The pilot sets the tilt of a quadcopter's 8 g camera by hand and locks it with M2 cap screws, heads 3.8 mm across. On each side one screw is the pivot. The second, 6 mm from it, passes through a curved slot in a carbon lug 2 mm thick that lies against the camera. The slot is 3.6 mm wide and lets the camera swing from 10 to 40 degrees.

We need a piece for that second screw. It should guide the screw along the slot, stop it at both ends, and let tightening clamp the lug firmly. The pivot screw's head sits on the same face and must stay clear. Vibration is constant. 800 a year.

An M2 head is barely wider than the slot and would dig into its edges, so the screw gets a shouldered washer. The shoulder is 3.4 mm in the 3.6 mm slot: free to slide, and broad enough to meet the slot's ends as a stop. It is 1.8 mm long in a 2 mm lug. That missing 0.2 mm matters, because a longer shoulder would touch the camera and the screw would clamp the washer and not the lug.

The flange is 5.5 mm across and bears almost 1 mm on each side of the slot. It still clears the neighbouring screw head by 1.35 mm. It is 1 mm thick; the bore is 2.2 mm, leaving 0.6 mm of wall in the shoulder.

Printed plastic would creep under the screw and let the tilt slip, so this is 6061, turned and anodised.

The part in CadQuery (millimetres):

```python
"""Camera washer."""

import cadquery as cq

M2_CLEAR = 2.2
LUG_T = 2
STOP_D = 3.4
STOP_L = LUG_T - 0.2
STOP_FLANGE_D = 5.5
STOP_FLANGE_T = 1
BUSH_LEAD = 0.2
d = STOP_D
length = STOP_L
flange_d = STOP_FLANGE_D
flange_t = STOP_FLANGE_T
bore = M2_CLEAR

result = (
    cq.Workplane("XY")
    .circle(d / 2)
    .extrude(length)
    .faces("<Z")
    .edges()
    .chamfer(BUSH_LEAD)
    .faces(">Z")
    .workplane()
    .circle(flange_d / 2)
    .extrude(flange_t)
    .faces(">Z")
    .workplane()
    .hole(bore)
)
```
